A running robot of 47 kg has to be picked up after a fall, by two people or by a hoist. One of these grips stands on each side of the torso's top.

Requirements:
- It stands on a flat aluminium deck, 8 mm thick, with two 5.5 mm holes 60 mm apart. The holes can be reached from below.
- Fingers or a 25 mm webbing strap pass under it.
- A strap may hang the whole robot on one grip, with a jerk of twice its weight: 920 N upward at mid-grip.
- Outdoor use in dry weather.
- 300 a year.

The load is a pull at mid-span between two fixings 60 mm apart. Taken as a beam resting on them, the grip sees 920 x 60 / 4 = 13.8 N m. A bar 12 wide and 11 high, with its edges rounded by 2, has a section modulus of 226 mm³, so the stress is 61 MPa, less than a quarter of what 6061-T6 yields at.

I cut the whole shape as one profile from 12 mm thickness: two feet 14 wide, an opening of 46 x 19, and the bar above. Radii of 8 inside and 16 outside round the ends of the grip and suit an ordinary end mill. The flat under the bar is 30 long, so a 25 mm strap lies level. The bar's long edges are rounded by 2 mm, and the rounding runs on down the feet to the deck. Square edges would cut into the fingers of whoever lifts half the robot, 230 N, and would lower the stress only to 57 MPa. A strap still wants a sleeve there, since to webbing thicker than 2 mm such an edge is sharp.

Each foot has an M5 thread, 11 deep, from below. The screws come up through the deck, so no head stands where a hand goes, and each carries only 460 N.

CAD program (FreeCAD, mm):

```python
"""Lifting handle."""

import math
import FreeCAD as App
import Part
from FreeCAD import Vector

PITCH = {2.5: 0.45, 3: 0.5, 4: 0.7, 5: 0.8, 6: 1.0}  # ISO 261 coarse threads


def filleted(corners, y):
    """The face at y of a polygon whose corners (x, z) or (x, z, radius) are rounded."""
    plain, bends, edges = [Vector(c[0], y, c[1]) for c in corners], [], []
    for k, corner in enumerate(corners):
        here, r = plain[k], corner[2] if len(corner) > 2 else 0
        if not r:
            bends.append((here,))
            continue
        back = (plain[k - 1] - here).normalize()
        on = (plain[(k + 1) % len(plain)] - here).normalize()
        half = back.getAngle(on) / 2
        reach = r / math.tan(half)
        middle = here + (back + on).normalize() * (r / math.sin(half) - r)
        bends.append((here + back * reach, middle, here + on * reach))
    for a, b in zip(bends, bends[1:] + bends[:1]):
        if len(a) > 1:
            edges.append(Part.Arc(*a).toShape())
        edges.append(Part.LineSegment(a[-1], b[0]).toShape())
    return Part.Face(Part.Wire(edges))


def tapped(shape, spots, size, depth):
    """Blind threads up from z = 0 at their major diameter, drilled two pitches deeper."""
    core, bottom = (size - PITCH[size]) / 2, depth + 2 * PITCH[size]
    for x, y in spots:
        shape = shape.cut([
            Part.makeCylinder(size / 2, depth, Vector(x, y, 0)),
            Part.makeCylinder(core, bottom, Vector(x, y, 0)),
            Part.makeCone(core, 0, core * math.tan(math.radians(20)), Vector(x, y, bottom)),
        ])
    return shape


HANDLE_SCREWS = (-30, 30)
HANDLE_THREADS = ([(x, 0) for x in HANDLE_SCREWS], 5, 11)

profile = filleted([(-37, 0), (-23, 0), (-23, 19, 8), (23, 19, 8), (23, 0), (37, 0), (35, 30, 16), (-35, 30, 16)], -6)
handle = profile.extrude(Vector(0, 12, 0))
rims = [e for e in handle.Edges if abs(abs(e.CenterOfMass.y) - 6) < 1e-4 and e.CenterOfMass.z > 1]
handle = handle.makeFillet(2, rims)  # for the fingers; the edges on the deck stay square
handle = tapped(handle, *HANDLE_THREADS)

result = handle
Part.show(result)
```
